- Handle along one side of a magnifier lamp's head.
- Datum: lens middle, z = 0 on the seam between the head's two shells, which have 2.5 mm walls.
- The head's outline on this side is a smooth curve through (112, -45), (96, -72), (65, -87), (20, -94), (-25, -90), (-70, -76) and (-104, -55). It rounds over, within 23 mm of plan, to z = 16 and z = -24. The grip continues this surface.
- Both shells are cut away outside an arc from (-96, -58) through (0, -77.5) to (92, -73), between straight ends that each lean 1 mm outward by y = -110. The opening is 0.1 mm larger than this all round, as clearance.
- Screws of 2.9 mm close the shells at (82, -58) and (-76, -55). Their bosses leave a 2 mm gap, from z = -1 to 1.
- Load: a hand pushing with 15 N in any direction.
- Warm LEDs inside, so it must resist flame.
- 20,000 a year.

The handle fills an opening in both shells, so I make it one C-shaped piece that wraps from the top face round to the bottom. No seam then runs under the fingers. It is grey flame-retardant ABS with the same 2.5 mm wall as its neighbours, so the surfaces run on flush.

It needs no screws of its own. Two tabs, 9 mm wide and about 2 mm thick, reach in at the seam between the shells' bosses. Each has a 3.2 mm hole, and the screws that close the shells pass through and trap it.

The tabs alone would bend when a hand presses down on the rim. The grip's long edges therefore follow the opening closely and bear on the shells after a slight turn, so the tabs are spared most of the bending. The edges are upright and stop only the turn, so the tabs still carry the push itself, up or down, as well as holding the piece in. They thicken slightly outward as draft.

CAD program (CadQuery, mm):

```python
"""Near grip."""

from math import cos, radians, sin
import cadquery as cq

HEAD_PLAN = [(117, 0), (112, 45), (96, 72), (65, 87), (20, 94), (-25, 90), (-70, 76), (-104, 55), (-118, 28), (-122, 0)]
TOP, BOTTOM, ROUNDING, WALL = 16, 24, 23, 2.5
GRIP_LINE = [(-96, 58), (0, 77.5), (92, 73)]

SCREW_HOLE = 3.2
TAB_SCREWS = [(82, 58), (-76, 55)]


def mirrored(half):
    """The corners of a whole outline, from those above the x axis."""
    return [*half, *[(x, -y) for x, y in half[::-1] if y]]


def head_body(side, wall=0):
    """The upper (1) or lower (-1) half of the head, shrunk by wall."""
    high = TOP if side > 0 else BOTTOM
    plan = cq.Workplane("XY").spline(mirrored(HEAD_PLAN), periodic=True, makeWire=True).val()
    sections = []
    for t in map(radians, range(0, 88, 12)):
        inset = wall + (ROUNDING - wall) * (1 - cos(t)) + 0.6 * sin(t)
        shape = plan.transformGeometry(
            cq.Matrix([[1 - inset / 120, 0, 0, 0], [0, 1 - inset / 94, 0, 0], [0, 0, 1, 0], [0, 0, 0, 1]])
        )
        z = side * (high - wall) * sin(t) / sin(radians(84))
        sections.append(shape.moved(cq.Location(cq.Vector(0, 0, z))))
    return cq.Workplane(obj=cq.Solid.makeLoft(sections))


def head_shell(side):
    return head_body(side).cut(head_body(side, WALL))


def grip_zone(side):
    (x0, y0), middle, (x1, y1) = [(x, side * y) for x, y in GRIP_LINE]
    return (
        cq.Workplane("XY")
        .moveTo(x0, y0)
        .threePointArc(middle, (x1, y1))
        .lineTo(x1 + 1, side * 110)
        .lineTo(x0 - 1, side * 110)
        .close()
        .extrude(40, both=True)
    )


def tab(x, y):
    """A screw tab that widens on its way out to the wall."""
    spread = 2 * 40 * sin(radians(0.55)) / cos(radians(0.55))
    return (
        cq.Workplane("XZ", origin=(x, y + 4.5, 0))
        .rect(9, 1.92)
        .workplane(offset=40)
        .rect(9 + spread, 1.92 + spread)
        .loft()
    )


side = -1

places = [(x, side * y) for x, y in TAB_SCREWS]
screw_holes = cq.Workplane("XY").pushPoints(places).circle(SCREW_HOLE / 2).extrude(100, both=True)
tabs = (
    tab(*places[0])
    .union(tab(*places[1]))
    .intersect(head_body(1, WALL / 2).union(head_body(-1, WALL / 2)))
    .cut(screw_holes)
)
grip = head_shell(1).union(head_shell(-1)).intersect(grip_zone(side)).union(tabs)

result = grip
```
